- Upper half of the fairing round a lift motor's mount at the end of a drone's boom.
- 800 a year, four to an aircraft.
- Datum: the motor's axis; y points away from the wing, z up; z = 0 is the boom's axis and the joint with the lower half.
- Outline at the joint, half width: 18 at y -180, 30 at y -81, 44 at y 0, 3 at y 74. The halves are glued.
- Boom: 32 diameter, comes in at y -180 and ends at y -22.
- Motor bracket inside: 35.3 wide, from y -62 to 20, up to z 8. It sheds the motor's heat.
- Four spacers of 7 diameter on a 35 circle, at 45 degrees to y, reach up to z 13.85. M4 cap screws, heads of 7, bear on them and must be reached from above.
- Loads: the air, at up to 30 m/s, and the rotor's inflow; through the joint also part of the weight of the lower half, which carries the motor's controller, 63 g with its plugs. Sun and rain.

At 800 a year a small streamlined shell pays for a mould's precision and surface. I choose PC-ABS over plain ABS because the bracket inside runs warm, and paint it.

The wall is 1.6 mm and the shell 22 mm high at the motor. All of it opens along z: the hollow follows the outside, and the upright walls have draft. The rear end face leans by 3 degrees, because there steel shuts on steel. At the neck the inside is a half round that sits on the boom and is glued to it.

This is a fairing, so it must stay out of the screws' grip. Four collars surround the spacers with about 0.1 mm for glue, and start at z 9, just above the bracket. The screw heads bear on the spacers' ends, in pockets that are 7.8 mm wide at the bottom and open to the top. Clamping force thus never passes through plastic, which would creep and let the motor work loose. The collars still hold the shell in place.

CAD program (CadQuery, mm):

```python
"""Pod top."""

import math
import cadquery as cq

GLUE = 0.15  # bond line
MOULD_WALL, DRAFT, SHUT_OFF = 1.6, 1, 3  # of the mouldings; degrees on their walls, and where steel shuts on steel
LEAN = math.tan(math.radians(2))  # draft of the shells at their parting
BOOM_D = 32
POD = (  # y from the motor's axis, half width, top, bottom, fullness above and below
    (-180, 18, 18, 18, 2, 2), (-135, 20.5, 18.5, 29, 2.1, 3), (-81, 30, 20, 30, 2.4, 3.2), (-30, 41.5, 21.5, 28, 2.7, 3.1),
    (0, 44, 22, 26, 2.8, 3), (30, 38.5, 20, 22, 2.6, 2.7), (56, 22, 14, 14, 2.2, 2.2), (74, 3, 3, 3, 2, 2))
POD_NECK = POD[0][0]
POD_NOSE = POD[-1][0]
POD_SOCKET = 8
POD_COLLAR = 9
BRACKET_IN = BOOM_D / 2 + GLUE
MOTOR_SPACER = (7, 4.3, 30)
SCREW_SEAT = MOTOR_SPACER[2] - BRACKET_IN
LIFT_MOTOR_CIRCLE = 35


def ring(d, shape, count=4, start=45):
    """Copies of a shape on a circle of diameter d."""
    solid = shape.val()
    return cq.Workplane("XY").polarArray(d / 2, start, 360, count).eachpoint(lambda loc: solid.moved(loc))


def tapered(d, z0, z1, angle=DRAFT):
    """A round of diameter d at z0 that narrows toward z1."""
    end = d / 2 - abs(z1 - z0) * math.tan(math.radians(angle))
    return turned((0, z0), (d / 2, z0), (end, z1), (0, z1))


def turned(*profile):
    """A solid of revolution about z from (radius, z) corners."""
    return cq.Workplane("XZ").polyline(profile).close().revolve(360, (0, 0, 0), (0, 1, 0))


def curve(points):
    return cq.Edge.makeSpline(points, parameters=list(range(len(points))))


def spaced(a, b, step):
    count = max(math.ceil(abs(b - a) / step), 3)
    return [a + (b - a) * k / count for k in range(count + 1)]


def curvatures(rows, column):
    """Second derivatives of the natural spline through one column of a table."""
    steps = [b[0] - a[0] for a, b in zip(rows, rows[1:])]
    slopes = [(b[column] - a[column]) / h for a, b, h in zip(rows, rows[1:], steps)]
    factor, rest = [0], [0]
    for k in range(1, len(steps)):
        pivot = 2 * (steps[k - 1] + steps[k]) - steps[k - 1] * factor[-1]
        rest.append((6 * (slopes[k] - slopes[k - 1]) - steps[k - 1] * rest[-1]) / pivot)
        factor.append(steps[k] / pivot)
    out = [0]
    for f, r in zip(factor[::-1], rest[::-1]):
        out.append(r - f * out[-1])
    return out[::-1]


def faired(rows, column, at):
    k = min(max(sum(row[0] <= at for row in rows) - 1, 0), len(rows) - 2)
    h, bend = rows[k + 1][0] - rows[k][0], curvatures(rows, column)
    b = (at - rows[k][0]) / h
    a = 1 - b
    return a * rows[k][column] + b * rows[k + 1][column] + ((a ** 3 - a) * bend[k] + (b ** 3 - b) * bend[k + 1]) * h * h / 6


def surface_point(rows, y, angle):
    """The point of a body at y, at an angle round it from +x."""
    c, s = math.cos(math.radians(angle)), math.sin(math.radians(angle))
    wide, up, down, n = (faired(rows, k, y) for k in (1, 2, 3, 4 if s > 0 else -1))
    r = (abs(c) ** n + abs(s) ** n) ** (-1 / n)
    z = (up if s > 0 else down) * r * s
    return cq.Vector((wide - LEAN * abs(z)) * r * c, y, z)


def outward(rows, y, angle):
    ahead = surface_point(rows, y + 0.5, angle) - surface_point(rows, y - 0.5, angle)
    return ahead.cross(surface_point(rows, y, angle + 0.5) - surface_point(rows, y, angle - 0.5)).normalized()


def skin_point(rows, y, angle, inset=0):
    """The point on the same ray that lies inset under the surface."""
    p = surface_point(rows, y, angle)
    ray = cq.Vector(p.x, 0, p.z)
    return p - ray * (inset / ray.dot(outward(rows, y, angle))) if inset else p


def skin_arc(rows, y, half, inset=0):
    """The upper (half = 1) or lower (-1) outline at y, from +x to -x; it ends on the datum."""
    points = [skin_point(rows, y, half * angle, inset) for angle in spaced(0, 180, 10)]
    for k in (0, -1):
        points[k] = cq.Vector(points[k].x, y, 0)
    return points


def body(rows, y0, y1, inset=0, half=0, step=30):
    """The solid body from y0 to y1, or its upper or lower half."""
    sections = []
    for y in spaced(y0, y1, step):
        arc = skin_arc(rows, y, half or 1, inset)
        rest = cq.Edge.makeLine(arc[-1], arc[0]) if half else curve(skin_arc(rows, y, -1, inset)[::-1])
        sections.append(cq.Wire.assembleEdges([curve(arc), rest]))
    return cq.Workplane(obj=cq.Solid.makeLoft(sections))


def drafted_end(part, y, ahead):
    """Cuts a body off at y, with a face that leans away from the parting; the side ahead (1) or behind (-1) stays."""
    plane = cq.Plane((0, y, 0), (1, 0, 0), (0, ahead, -math.tan(math.radians(SHUT_OFF))))
    return part.intersect(cq.Workplane(plane).rect(200, 200).extrude(300))


def pod_room():
    """The inside of a pod's shell, with the seat of the boom in its neck."""
    shoulder = POD_NECK + POD_SOCKET
    room = body(POD, shoulder - 4, POD_NOSE - 3, MOULD_WALL, step=10)
    room = drafted_end(room, shoulder, 1)
    room = drafted_end(room, POD_NOSE - 4, -1)
    boom = (
        cq.Workplane("XZ", origin=(0, POD_NECK - 2, 0))
        .circle((BOOM_D + GLUE) / 2)
        .extrude(-(POD_SOCKET + 12))
    )
    return room.union(boom)


def pod_top():
    """A fairing: its collars are glued round the motor's spacers, and take no part of the screws' force."""
    circle, r = LIFT_MOTOR_CIRCLE, MOTOR_SPACER[0] / 2 + GLUE
    outside = body(POD, POD_NECK - 2, POD_NOSE, half=1, step=10)
    outside = drafted_end(outside, POD_NECK, 1).cut(ring(circle, tapered(8.4, 30, SCREW_SEAT)))
    collar = turned((0, POD_COLLAR), (r + 1.4, POD_COLLAR), (r + 2.1, 30), (0, 30))
    inside = (
        pod_room()
        .cut(ring(circle, collar))
        .union(ring(circle, tapered(2 * r, POD_COLLAR - 1, SCREW_SEAT + 1, 0.7)))
    )
    return outside.cut(inside)


result = pod_top()
```
